A removable deck plate, 15 mm thick and in S355, covers the battery of a 25 t cart. Halfway along its longest bay it needs support that comes away with it, since a fixed rib would block the battery. We make 40 a year.

The plate rests on frame members whose facing edges are 683 mm apart. The support has to drop between them without catching when the plate is put back by crane. Measured down from the plate's underside, battery cables start at 89 mm.

The worst load is one foot, 200 mm square, that puts 61 kN on the plate right over the middle of the support.

A flat bar on edge, welded under the plate, makes a T-beam with it. The foot gives 61 kN x (2 x 683 - 200) / 8 = 8.9 kNm. With a 300 mm strip of deck working along, a bar 80 mm deep and 15 thick sees about 240 MPa at its lower edge. One 50 mm deep would reach about 510 MPa, well past the yield of S355. At 80 mm it still clears the cables by 9 mm.

The bar is 672 mm long, so about 5 mm stays free at each end for a plate that comes down slightly askew. It therefore doesn't rest on the frame itself; the deck plate carries its load across those short gaps.

Sawing to length is the only work on it. There are no holes.

CAD program (OpenSCAD, mm):

```openscad
// Wing stiffener.

$fn = 96;

deck_w = 2500;
overhang = 12;
// under the wings that cover the batteries, and lifted off with them
stiffener_h = 80;
stiffener_t = 15;
stiffener_play = 5;
panel_t = 3;
side = deck_w / 2 - overhang - panel_t;
beam_w = 80;
post_t = 8;
side_back = side - post_t - beam_w;
girder_w = 150;
girder_x = 290;
girder_out = girder_x + girder_w / 2;
stringer_w = 100;
stiffener_l = side_back - girder_out - stringer_w - 2 * stiffener_play;

module bar() {
    translate([-stiffener_l / 2, -stiffener_t / 2, -stiffener_h])
        cube([stiffener_l, stiffener_t, stiffener_h]);
}

bar();
```
